Design one fixed axle to serve every road wheel and idler on a tracked carrier. There are six a machine, so 1,800 a year.

Measure from the wheel's middle. The axle lies in 20.5 mm slots in two 4 mm beam walls, whose outer faces are at 66 mm each side. Wheels turn on 6204 bearings, 20 mm bore, and spacers fill the rest. Outside each wall come a 3 mm washer, a 3.5 mm spring washer and an M16 domed nut with 21 mm of thread depth. The nuts must clamp the walls onto the spacers.

The idler is the hard case: 4.3 kN, shared by bearings at 19.5 mm each side and held by blocks at 52 mm each side. Mud and water get everywhere.

The axle doesn't turn, so it only has to bend safely and slide through its bearings. At the idler each half takes 2,160 N over 32.5 mm, or 70 N m. On a 20 mm bar that is 90 MPa, comfortable for C45.

The body is turned to 19.97 mm, a sliding fit in the bearings. Its shoulders are 130 mm apart, 1 mm inside each outer wall face. That gap matters: with longer shoulders the washers would seat on the axle and never squeeze the walls.

Both ends are M16, 24 mm long. Past the washers 16.5 mm goes into the nut, so it can't bottom in its 21 mm. The thread starts 3 mm from the shoulder, under the washer. Both ends are the same, so it fits either way round. Zinc plating keeps rust off.

CAD program (build123d, mm):

```python
"""Axle."""

from build123d import *

BEAM_W = 132
AXLE_D, AXLE_L, AXLE_END = 19.97, BEAM_W - 2, 24
END_THREAD = 16
CHAMFER = 0.5


def outline(points):
    """A polygon; a third number rounds that corner."""
    if sum(a[0] * b[1] - a[1] * b[0] for a, b in zip(points, [*points[1:], points[0]])) < 0:
        points = points[::-1]
    with BuildSketch() as sketch:
        Polygon(*[p[:2] for p in points], align=None)
        for p in points:
            if len(p) > 2:
                fillet(sketch.vertices().sort_by_distance((*p[:2], 0))[0], p[2])
    return sketch.sketch


def turned(profile):
    """A piece revolved about z from (radius, z) points."""
    with BuildPart() as part:
        revolve(Plane.XZ * outline(profile), Axis.Z)
    return part.part


def threaded_end(d, shoulder, length):
    """From a seat of diameter d over its shoulder to the end of an M16 thread, which runs out under the washer."""
    r = END_THREAD / 2
    return [(d / 2, shoulder - CHAMFER), (d / 2 - CHAMFER, shoulder), (r, shoulder), (r, shoulder + length - 1.5), (r - 1.5, shoulder + length), (0, shoulder + length)]


end = threaded_end(AXLE_D, AXLE_L / 2, AXLE_END)

result = turned([(r, -z) for r, z in end[::-1]] + end)
```
